In a blotting tank, a platinum wire 0.25 mm thick has to be spread in front of a 100 x 100 mm gel. This part holds the wire and closes one end of the frame round the gels. Measure from its lower edge and upright centre line.
- The gel covers x = ±50, from 10 to 110 mm up.
- Two side walls, 122 mm apart over their outer faces and 11.5 mm deep, take M3 countersunk screws at x = ±55, 31 and 85 mm up. Nothing may stand proud of the face toward them there.
- The wire leaves at the edge x = -61, 105 mm up, in a sleeve 1.2 mm thick that starts at the side wall.
- A catch's peg pushes inward on the edge at x = ±61, 113 to 118 mm up, with up to 20 N.
- Fingers must reach the cassettes from above, between x = ±50.
- The wire must be visible through it, in buffer at up to 45 °C.
- 4,000 a year.

The wire has to be seen and held flat over a wide area. A clear acrylic moulding 3 mm thick does both, with the track formed in one straight pull.

The track is 1.8 mm wide and 1 mm deep. Five runs, 25 mm apart, climb from 5 to 105 mm, and the round turns reach x = ±50.5, so the wire spans the gel's width. Pairs of nibs 0.45 mm apart hold the wire at both ends of each run for a dab of cement. A 1.5 mm hole anchors its lower end. At the exit the track deepens to take the sleeve.

The top edge drops to 111 mm between x = ±50 for the fingers. The 11 mm wide horns left at the corners stop the catch: 20 N x 4.5 mm / 60 mm³ is 1.5 MPa. The screw heads sink into the outer face.

The model, in CadQuery:

```python
"""Carrier. The inner face, with the track, lies at y = 0."""

import math

import cadquery as cq

DRAFT = 1
LEDGE_Z = 117
MODULE_Z = 10
MODULE_L = 122
MODULE_H = 111
CHEEK_T = 11.5
EAR_H = 11
CARRIER_T = 3
SCREW_X = 55
SCREW_ZS = (31, 85)
SCREW_HEAD = 6.72
TRACK_Z, TRACK_PITCH, TRACK_RUNS, TRACK_X, TRACK_W, TRACK_DEPTH = 5, 25, 5, 38, 1.8, 1
ANCHOR_X, NIB_X, NIB_GAP = 47, 35, 0.45
WIRE_D = 0.25
SLEEVE_D = 1.2
WIRE_Y = WIRE_D / 2 - TRACK_DEPTH
TRACK_TOP = TRACK_Z + (TRACK_RUNS - 1) * TRACK_PITCH
SEAT = LEDGE_Z - MODULE_Z
EAR_TOP = SEAT + EAR_H
GEL = 100


def serpentine(line):
    """The electrode's runs and turns, from the first run at the bottom to the last run at the top."""
    for run in range(TRACK_RUNS):
        way, z = (-1) ** (run + 1), TRACK_Z + run * TRACK_PITCH
        line = line.lineTo(way * TRACK_X, z)
        if run < TRACK_RUNS - 1:
            line = line.threePointArc(
                (way * (TRACK_X + TRACK_PITCH / 2), z + TRACK_PITCH / 2),
                (way * TRACK_X, z + TRACK_PITCH),
            )
    return line


def sleeve_bed():
    """The deeper end of the track, where the cheek's rail covers the sleeve"""
    return cq.Workplane("XY", origin=((CHEEK_T - MODULE_L) / 2, 0, TRACK_TOP)).box(
        CHEEK_T, SLEEVE_D - 2 * WIRE_Y, TRACK_W + 0.4
    )


# room for fingers, widest at the outer face
lean = CARRIER_T * math.tan(math.radians(DRAFT))
notch = (
    cq.Workplane("ZX", origin=(0, -CARRIER_T, MODULE_H + EAR_H / 2))
    .rect(EAR_H + 2 * lean, GEL + 2 * lean)
    .extrude(CARRIER_T + 1, taper=DRAFT)
)
carrier = (
    cq.Workplane("XZ", origin=(0, 0, EAR_TOP / 2))
    .rect(MODULE_L, EAR_TOP)
    .extrude(CARRIER_T, taper=DRAFT)
    .cut(notch)
)
# the corners run through the thickness
carrier = carrier.edges().filter(lambda e: e.Length() < 2 * CARRIER_T).fillet(2)

track = serpentine(
    cq.Workplane("XZ").moveTo(ANCHOR_X + 1.5, TRACK_Z).lineTo(TRACK_X, TRACK_Z)
).lineTo(-SCREW_X, TRACK_TOP)
groove = (
    cq.Workplane("YZ", origin=(ANCHOR_X + 1.5, 0, TRACK_Z))
    .rect(2 * TRACK_DEPTH, TRACK_W)
    .sweep(track)
)
carrier = carrier.cut(groove).cut(sleeve_bed())

# A dab of acrylic cement fixes the wire between the nibs at both ends of each run; the cheeks trap it at the turns
for side in (-1, 1):
    nibs = (
        cq.Workplane("XZ", origin=(0, 0, (TRACK_Z + TRACK_TOP) / 2 + side * (NIB_GAP / 2 + 1)))
        .rarray(2 * NIB_X, TRACK_PITCH, 2, TRACK_RUNS)
        .slot2D(3.5, 2)
        .extrude(TRACK_DEPTH)
    )
    carrier = carrier.union(nibs)

carrier = (
    carrier.copyWorkplane(cq.Workplane("XZ", origin=(0, -CARRIER_T, 0)))
    .pushPoints([(side * SCREW_X, z) for side in (-1, 1) for z in SCREW_ZS])
    .cskHole(2 * 1.7, SCREW_HEAD, 90)
    .pushPoints([(ANCHOR_X, TRACK_Z)])
    .hole(2 * 0.75)
)

result = carrier
```
